A student robot pushes a 750 mm inflated ball with its back, and this crosspiece, 127 mm above the floor, is what the ball meets. It sits on the ends of two upright posts, tapped No. 8-32 and 165.1 mm apart, whose axes stand 6.35 mm ahead of the inside of its rear face; a 292 mm wide plastic apron is screwed to that rear face, 6.35 mm below the post tops, at 44.45 and 133.35 mm to each side of the middle. The push is 25 N forward at the middle, the robot may be 457 mm wide, 2,000 are needed a year for indoor use, and pupils expect the kit's 12.7 mm grid of 4.6 mm square holes.

The posts need a level face and the apron an upright one, so the beam is an angle: a flange on the posts and a web hanging behind them. Each is one hole wide, 12.7 mm, which puts both rows of holes 6.35 mm from the inside corner, where the screws are.

The push bends the flange in its own plane, where it is stiff. At the middle the moment is 25 x 165.1 / 4 = 1,030 N mm. The flange alone, less a hole, has a section modulus of 30.7 mm³, which gives 34 MPa without counting the web. DC01 of 1.2 mm is enough.

Thirty holes make 381 mm, so the beam still meets a ball that comes in off centre, and it stays inside the width limit. It is punched flat on a turret, bent once on a brake with a 1 mm inside radius, brushed and zinc plated.

The model, in build123d:

```python
"""Rear beam."""

from build123d import *

LEFT, RIGHT = SIDES = (-1, 1)
PITCH = 12.7
HALF = PITCH / 2
SQUARE, DIAMOND = 4.6, 2.8
SHEET, BEND_R = 1.2, 1.0
BEAM = (30, 1, 1, 0)


def hole_rows(columns, rows):
    """Rows of square holes, centred on x and starting at y = 0, with a staggered row between two."""
    with BuildSketch() as holes:
        with Locations((0, rows * HALF)):
            with GridLocations(PITCH, PITCH, columns, rows):
                Rectangle(SQUARE, SQUARE)
            if rows > 1:
                with GridLocations(PITCH, PITCH, columns - 1, rows - 1):
                    Rectangle(SQUARE, SQUARE)
    return holes.sketch


def bent_section(middle_line, thickness=SHEET, radius=BEND_R):
    with BuildSketch() as section:
        with BuildLine():
            FilletPolyline(*middle_line, radius=radius + thickness / 2)
        trace(line_width=thickness)
    return section.sketch


def angle_bar(columns, flange_rows, web_rows, short):
    """Along x, with the inside corner on the x axis; the flange runs to +y and the web hangs down."""
    half_length = columns * HALF - short
    with BuildPart() as bar:
        with BuildSketch(Plane.YZ):
            add(bent_section([(flange_rows * PITCH, SHEET / 2), (-SHEET / 2, SHEET / 2), (-SHEET / 2, -web_rows * PITCH)]))
        extrude(amount=half_length, both=True)
        for plane, rows in ((Plane.XY, flange_rows), (Plane(Vector(), (-1, 0, 0), (0, -1, 0)), web_rows)):
            with BuildSketch(plane):
                add(hole_rows(columns, rows))
                with Locations(*[(s * half_length, rows * PITCH) for s in SIDES]):
                    Rectangle(DIAMOND, DIAMOND, rotation=45)
            extrude(amount=SHEET, mode=Mode.SUBTRACT)
    return bar.part


result = angle_bar(*BEAM)
```
